- Steering spindle of a rover's corner wheel: carries the wheel bracket and takes turning from a servo.
- Datum: the bracket's top face, on the steering axis; z up.
- Bracket: 6 mm pilot hole, 5 mm deep; three countersunk M3 holes on a 15.5 mm circle. A 3 mm stop pin stands up at 13.5 mm radius.
- Bearings: two of 8 mm bore, with a spacer, form a stack from z = 3.9 to 16.9. Their inner rings are 10.6 mm across. The lower outer ring's flange also begins at z = 3.9 and must stay free.
- Servo coupling: a cross slot 4.04 mm wide, from z = 19.2 to 22.2.
- Loads: 1 N m of steering; 30 N sideways at the ground, 103 mm below the datum.
- Sand and damp air. Eight needed yearly.

A sideways knock bends the spindle most at the lower bearing: 30 N × 109 mm = 3.3 N m, or 65 MPa in an 8 mm journal. Stainless 303 carries that, turns well and doesn't rust beside the seals.

The flange is 21.5 mm across. That leaves metal outside the three M3 threads and 1.25 mm to the stop pin. It is 3 mm thick, and a 10.2 mm shoulder rises another 0.9 mm, so that only the inner ring is touched. A 6 mm pilot centres the bracket, so the screws need only clamp.

Above the bearings a groove takes a circlip, with 0.2 mm of play. The top is milled to a tongue 4 mm wide and 3 mm high. It enters the slot by 2.6 mm and stops 0.4 mm short of its floor, so the servo turns the spindle but carries no axial load.

CAD program (CadQuery, mm):

```python
"""Spindle."""

import math
import cadquery as cq

LEAD_IN = 0.3  # chamfer on seats, spigots and tapped holes
JOURNAL_PLAY, SPIGOT_PLAY = 0.01, 0.03  # of inner rings, which slide on (g6) up to a shoulder, and of pilots
TYRE_R = 48
ARM_TO = 55
STEER_BEARING, STEER_FLANGE, STEER_SPACER_L = (8, 16, 5), (18, 1.1), 3  # F688-2RS, its flange, and the spacer between the inner rings
BASE_FROM = 108
BASE_TO = BASE_FROM + 2 * (STEER_BEARING[2] - STEER_FLANGE[1]) + STEER_SPACER_L
STACK_FROM, STACK_TO = BASE_FROM - STEER_FLANGE[1], BASE_TO + STEER_FLANGE[1]
SPINDLE_Z = TYRE_R + ARM_TO
SPINDLE_FLANGE_D, SPINDLE_FLANGE_T, SPINDLE_PCD, SPINDLE_PILOT = 21.5, 3, 15.5, 6
SPINDLE_SHOULDER_D, SPINDLE_PILOT_L, SPINDLE_CLIP = 10.2, 4, (7.6, 1)  # groove for DIN 471, 0.9 H13 cut wide: 0.2 of play
TONGUE_W, TONGUE_FROM, TONGUE_TO = 4, BASE_TO + 3, BASE_TO + 6


def around(diameter, count, start=0):
    """Points on a pitch circle."""
    turns = [math.radians(start + 360 * k / count) for k in range(count)]
    return [(diameter / 2 * math.cos(t), diameter / 2 * math.sin(t)) for t in turns]


SPINDLE_SCREWS = around(SPINDLE_PCD, 3, 270)


def clip_groove(r, z, d, width):
    return [(r, z), (d / 2, z), (d / 2, z + width), (r, z + width)]


SPINDLE_SHOULDER, SPINDLE_GROOVE = STACK_FROM - SPINDLE_Z, STACK_TO - SPINDLE_Z


def make_spindle():
    pilot, flange, shoulder, r = (SPINDLE_PILOT - SPIGOT_PLAY) / 2, SPINDLE_FLANGE_D / 2, SPINDLE_SHOULDER_D / 2, (STEER_BEARING[0] - JOURNAL_PLAY) / 2
    top, end, c = TONGUE_TO - SPINDLE_Z, -SPINDLE_PILOT_L, LEAD_IN
    profile = [
        (0, end), (pilot - c, end), (pilot, end + c), (pilot, 0),
        (flange, 0), (flange, SPINDLE_FLANGE_T),
        (shoulder, SPINDLE_FLANGE_T), (shoulder, SPINDLE_SHOULDER), (r, SPINDLE_SHOULDER),
        *clip_groove(r, SPINDLE_GROOVE, *SPINDLE_CLIP),
        (r, top - c), (r - c, top), (0, top),
    ]
    tongue_sides = (
        cq.Workplane("XY", origin=(0, 0, TONGUE_FROM - SPINDLE_Z))
        .rarray(TONGUE_W + 2 * r, 1, 2, 1)
        .rect(2 * r, 3 * r)
        .extrude(r)
    )
    return (
        cq.Workplane("XZ")
        .polyline(profile)
        .close()
        .revolve(360, (0, 0), (0, 1))
        .cut(tongue_sides)
        # tapped holes, with their chamfers on the underside of the flange
        .copyWorkplane(cq.Workplane("XY", origin=(0, 0, SPINDLE_FLANGE_T)))
        .pushPoints(SPINDLE_SCREWS)
        .hole(3, SPINDLE_FLANGE_T)
        .edges("%CIRCLE")
        .edges(cq.selectors.RadiusNthSelector(0))
        .edges("<Z")
        .chamfer(LEAD_IN)
    )


result = make_spindle()
```
